Needed 600 times a year, this piece closes the front of a 0.6 MPa air cylinder and guides its 14 mm rod; heights are from the cylinder's front face. Below that face it seals in a 51.5 mm mouth and stops the piston at -13 mm with 1.18 kN, inside a piston recess 28 mm wide and 5.5 mm deep, and holds a 14 x 19 x 3 mm rod seal and two 20 mm bushes, each 14 mm long, ending at 23 mm. A jaw head rests on it at 18.5 mm, centred by a 44 mm recess, with screw holes in its underside out to radius 47.5 mm that need covering; M6 screws at 60, 180 and 300° on a 61 mm circle and a 4 mm dowel at 120° and radius 32 mm pass through, and a hose fitting at 0° and -10.5 mm needs 14 mm clear above its axis beyond radius 40 mm.

Nearly every face is round about the rod, so I turn it from 6061 bar, cutting the bush seat and the upper spigot in one chucking to keep them concentric. Hard anodising protects it.

The two bushes sit end to end in a 20 mm seat from -5 to 23 mm. The upper 4.5 mm of that lies in a ring that also centres the head, so the long guide adds no height. Beside the seal the hole opens to 14.3 mm, so the rod touches only bronze and the seal.

A 26 mm boss, 7 mm long, holds the rod seal and fits inside the piston's recess; its end is the stop. The 51.4 mm spigot carries an O-ring groove. The rim is 98 mm across to cover the screw heads, but starts 5 mm up, above a 77 mm step, which leaves 15.5 mm over the fitting's axis.

The model, in build123d:

```python
"""Flange. The cylinder's front wall; z = 0 lies on the body."""

import math
from build123d import *

JAWS = 3
BETWEEN = 180 / JAWS  # screws stand midway between the jaws
EDGE = 0.3
LEAD = 0.5
SPIGOT_PLAY = 0.1  # on the diameter, before anodising
GLAND_DEPTH = 1.2
GLAND_W = 2
CLEARANCE = {3: 3.4, 4: 4.5, 6: 6.6, 8: 8.5}
DOWEL_D = 4
DOWEL_R = 32
DOWEL_ANGLE = 120
PIN_PRESS = 0.03  # the hole of a pressed pin is so much narrower
BODY_H = 52
MOUTH_D = 51.5
TIE_PCD = 61
TIE_M = 6
FLANGE_D, FLANGE_H, STEP_D, STEP_H = 98, 18.5, 77, 5
PLUG_H, PLUG_GLAND = 6, 2  # spigot in the body, and its O-ring's distance from the step
BOSS_D, BOSS_H = 26, 7  # holds the rod seal
RING_H = 4.5  # spigot in the head; it carries the rod's guide up to the wedge
BUSHES = 2
BUSH_D = 20
BUSH_L = 14
ROD_D = 14
ROD_HOLE = 14.3  # beside the seal the rod runs clear of the aluminium
ROD_SEAL_D = 19
ROD_GLAND_W = 3.5
ROD_GLAND_Z = 2.5
ROOM_D = 44
HEAD_Z = BODY_H + FLANGE_H
BUSH_Z = HEAD_Z + RING_H - BUSHES * BUSH_L


def polar(radius, angle):
    return radius * math.cos(math.radians(angle)), radius * math.sin(math.radians(angle))


def between_jaws(pcd):
    return [polar(pcd / 2, BETWEEN + k * 360 / JAWS) for k in range(JAWS)]


def half_section(outline):
    """A sketch to revolve about z, from (diameter, z) corners."""
    with BuildSketch(Plane.XZ, mode=Mode.PRIVATE) as section:
        with BuildLine():
            Polyline([(d / 2, z) for d, z in outline], close=True)
        make_face()
    return section.sketch


def groove(floor, rim, z, width):
    """The half section of a groove between two diameters, from z upward."""
    return half_section([(floor, z), (rim, z), (rim, z + width), (floor, z + width)])


def gland(bore, z):
    """The groove of an O-ring that seals in that bore."""
    return groove(bore - 2 * GLAND_DEPTH, bore, z, GLAND_W)


plug, ring, dowel_hole = MOUTH_D - SPIGOT_PLAY, ROOM_D - SPIGOT_PLAY, DOWEL_D - PIN_PRESS
end, floor, top = -PLUG_H - BOSS_H, BUSH_Z - BODY_H, FLANGE_H + RING_H
with BuildPart() as flange:
    outside = half_section([(0, end), (BOSS_D - 2 * LEAD, end), (BOSS_D, end + LEAD), (BOSS_D, -PLUG_H),
                            (plug - 2 * LEAD, -PLUG_H), (plug, LEAD - PLUG_H), (plug, 0),
                            (STEP_D - 2 * EDGE, 0), (STEP_D, EDGE), (STEP_D, STEP_H),
                            (FLANGE_D - 2 * LEAD, STEP_H), (FLANGE_D, STEP_H + LEAD), (FLANGE_D, FLANGE_H - EDGE), (FLANGE_D - 2 * EDGE, FLANGE_H),
                            (ring, FLANGE_H), (ring, top - LEAD), (ring - 2 * LEAD, top), (0, top)])
    revolve(outside, Axis.Z)
    inside = half_section([(0, end), (ROD_HOLE + 2 * EDGE, end), (ROD_HOLE, end + EDGE), (ROD_HOLE, floor - EDGE), (ROD_HOLE + 2 * EDGE, floor),
                           (BUSH_D, floor), (BUSH_D, top - LEAD), (BUSH_D + 2 * LEAD, top), (0, top)])
    revolve(inside, Axis.Z, mode=Mode.SUBTRACT)
    revolve(gland(MOUTH_D, -PLUG_GLAND - GLAND_W), Axis.Z, mode=Mode.SUBTRACT)
    revolve(groove(ROD_SEAL_D, ROD_D, end + ROD_GLAND_Z, ROD_GLAND_W), Axis.Z, mode=Mode.SUBTRACT)
    with Locations((0, 0, FLANGE_H)):
        with Locations(between_jaws(TIE_PCD)):
            Hole(CLEARANCE[TIE_M] / 2)
        with Locations(polar(DOWEL_R, DOWEL_ANGLE)):
            CounterSinkHole(dowel_hole / 2, dowel_hole / 2 + EDGE, counter_sink_angle=90)

result = flange.part
```
